The key lock sits at the front of a cabinet and the bar that it moves stands at the back. This part carries the turn between them. Datum: the lock's axis, y rearward from the face on which its bezel seats.

- The lock's driver has an upright slot, 2.4 by 10.2 mm, from y 36.5 to 38. A screw head ends at y 27.9.
- A bearing hole of 5.6 mm lies at y 318.7 to 320.2, with a wall at y 327.1.
- The bar's fork, at y 293.9 to 295.4, has jaws 5.4 mm apart and must be driven at 7 mm radius.
- Unlocked, with the slot upright, the driving point stands 10° past top centre, to the left seen from the front. Locking turns it back over the top, clockwise, 180° in all.
- The part must stay captive without fasteners.
- A hand may put 1 N·m on the key.
- 6,000 needed a year.

One bent wire can be shaft, crank and coupling. It is 5 mm bright drawn S235, made on a wire bender and zinc plated.

The front 16 mm is flattened to 2 by 9.8 mm, which keeps the wire's area and slides into the driver's slot. At 1 N·m the crank pin is the weakest place. If the bar jams with the crank level, the fork pushes back with 1000 / 7 = 143 N, 25 mm before the bearing. The bearing takes 130 N of this, which bends the pin with 3.2 N·m, or about 264 MPa. With the twist that makes 273 MPa, and drawn S235 of this size yields from about 355 MPa, so there the wire holds. With the bar stuck at the end of its stroke it misses the need. The crank then turns on and springs the wire, at about 133 N per mm, by 1.6 mm, until the lever is 4.6 mm and the force 1000 / 4.6 = 217 N. That makes about 407 MPa and starts to bend the wire for good, as any lever under about 5.3 mm does. The wire must therefore be drawn S355, which in this size yields from about 520 MPa. Should its harder end crack when flattened, it must be annealed first. In shear the flat sees about 88 MPa and the round wire 41 MPa.

The crank has a 7 mm throw, set 10° from the flat's upright, and a pin 14 mm long centred near the fork. It ramps in and out over 12 mm, which leaves about 10 mm of straight wire between bends for the bender to grip. Behind it the tail runs straight through the bearing.

At 297 mm long, the rod has about 1 mm free before the screw head and 1 mm before the wall, so these two keep it in place.

The part in CadQuery (millimetres):

```python
"""Lock rod. Its front end is y = 0 here, which lies at y 29 from the brief's datum."""

import math

import cadquery as cq

ROD_D = 5
ROD_Y = 29
ROD_L = 297
ROD_R = 7.5
ROD_FLAT = 16
ROD_FLAT_T, ROD_FLAT_W = 0.4 * ROD_D, 1.96 * ROD_D
CRANK, CRANK_Y, CRANK_PIN, CRANK_RUN, PAST_CENTRE = 7, 296, 14, 12, 10

lean = math.radians(PAST_CENTRE)
throw, neck = cq.Vector(-CRANK * math.sin(lean), 0, CRANK * math.cos(lean)), ROD_FLAT + 1.2 * ROD_D
front, rear = (CRANK_Y - ROD_Y + way * CRANK_PIN / 2 for way in (-1, 1))

path = cq.Wire.makePolygon(
    [
        cq.Vector(0, neck, 0),
        cq.Vector(0, front - CRANK_RUN, 0),
        throw + cq.Vector(0, front, 0),
        throw + cq.Vector(0, rear, 0),
        cq.Vector(0, rear + CRANK_RUN, 0),
        cq.Vector(0, ROD_L, 0),
    ]
).fillet(ROD_R)

# captive between the screw head in front and the wall behind
flat = cq.Workplane("XZ").rect(ROD_FLAT_T, ROD_FLAT_W).extrude(-ROD_FLAT)
wire = cq.Workplane("XZ", origin=(0, neck, 0)).circle(ROD_D / 2).sweep(path)
shoulder = (
    cq.Workplane("XZ", origin=(0, ROD_FLAT, 0))
    .rect(ROD_FLAT_T, ROD_FLAT_W)
    .workplane(offset=ROD_FLAT - neck)
    .circle(ROD_D / 2)
    .loft()
)

result = flat.union(shoulder).union(wire)
```
